This is the moving half of a hinge that lets the end of a drone's spray boom fold forward. Everything is measured from the upright 6 mm hinge pin. The boom end is a 20 mm tube whose axis runs 16.5 mm behind the pin; it starts 1 mm outboard, and a solid aluminium plug fills it as far as 32 mm. The fixed half is a fork with a slot 15.9 mm high, which also holds two 1.6 mm washers and a wave washer that works at 0.7 mm. The fork's front face lies 1 mm behind the pin's axis and begins 7.5 mm inboard; it should stop the fold at 78°. The nozzle, 422 mm out, may be knocked up or down with 47 N. Used outdoors in crop spray, 200 a year.

The knock at the nozzle makes 47 × 422 = 20 N·m in the upright plane, so height counts most. The slot less its washers leaves 12 mm, and I use all of it. Beside the eye the leaf is 7 mm thick, and 5.5 mm in the middle of its hollow: 47 × 413 / 158 mm³ = 123 MPa, about half the yield of 6061-T6.

The eye is 12 mm across with a 6.01 mm bore, a close fit on the pin. Behind it the leaf runs 31 mm along the tube and lies on it in a hollow of 10 mm radius, so it can't rock. Two M4 screws, 13.5 and 26 mm from the pin, go through leaf and tube into the plug, and keep the tube from turning in the hollow.

A short tail beyond the eye reaches 9.3 mm from the pin. It meets the fork's face, which starts at 7.5 mm, when the boom has turned by 78°, so the stop needs no extra part.

The outline and bore are milled in one set-up, which keeps the stop true to the pin; the hollow comes last. The tail's stop face meets the eye in an inside corner, which no cutter could reach if it were sharp. The 3.2 mm radius of the outline's other inside corner would run out to 8.2 mm from the pin, 0.7 mm past the fork's edge, and stop the fold about 0.6° early. So this corner has a radius of 1.6 mm, for a 3 mm cutter; that ends at 7.1 mm and clears the fork.

The model, in CadQuery:

```python
"""Hinge leaf. The tongue of the hinge. Its tail meets the fork when the boom is folded."""

from math import cos, radians, sin
import cadquery as cq

CLEAR = {3: 3.4, 4: 4.5, 5: 5.5}
CUTTER_R = 3.2
STOP_R = 1.6  # between the tail's stop face and the eye, for a 3 mm cutter: it must end short of the fork's edge, at FORK_THROAT
BAR_D = 20
BOOM_FOLD = 78  # the drone's rotor arms fold down first; the boom then stops 15 mm clear of the propeller blades on the arm at its side
HINGE_OFF, LEAF_L, LEAF_HALF, LEAF_FACE, LEAF_BACK, LEAF_SCREWS, LEAF_R, LEAF_TAIL = 16.5, 31, 6, 1, 8, (13.5, 26), 6, 9.3
HINGE_PIN = 6
FORK_H = 15
FORK_THROAT = 7.5
HINGE_BORE = HINGE_PIN + 0.01


def folded(t):
    """The point (t, LEAF_FACE), turned about the pin by the fold of the boom."""
    a = radians(BOOM_FOLD)
    return t * cos(a) + LEAF_FACE * sin(a), LEAF_FACE * cos(a) - t * sin(a)


tip, root, corner = (folded(t) for t in (LEAF_TAIL, 0, LEAF_R))

base = cq.Workplane("XY").workplane(offset=-LEAF_HALF)
eye = base.circle(LEAF_R).extrude(2 * LEAF_HALF)
leaf = (
    base.moveTo(-LEAF_L, LEAF_BACK)
    .lineTo(-LEAF_L, LEAF_FACE)
    .lineTo(-LEAF_R - CUTTER_R, LEAF_FACE)
    .tangentArcPoint((-LEAF_R, LEAF_FACE - CUTTER_R), relative=False)
    .lineTo(-LEAF_R, -3)
    .lineTo(-2, tip[1])
    .lineTo(*tip)
    .lineTo(*root)
    .lineTo(0, LEAF_R)
    .lineTo(-FORK_THROAT, LEAF_BACK)
    .close()
    .extrude(2 * LEAF_HALF)
    .union(eye)
    .edges("|Z")
    .edges(cq.selectors.NearestToPointSelector((*corner, 0)))  # the upright edge nearest the corner
    .fillet(STOP_R)
)

bar = cq.Workplane("YZ", origin=(-LEAF_L, HINGE_OFF, 0)).circle(BAR_D / 2).extrude(2 * LEAF_L)
pin = cq.Workplane("XY").circle(HINGE_BORE / 2).extrude(FORK_H, both=True)
screws = (
    cq.Workplane("XZ")
    .pushPoints([(-x, 0) for x in LEAF_SCREWS])
    .circle(CLEAR[4] / 2)
    .extrude(-HINGE_OFF)
)

result = leaf.cut(bar).cut(pin).cut(screws)
```
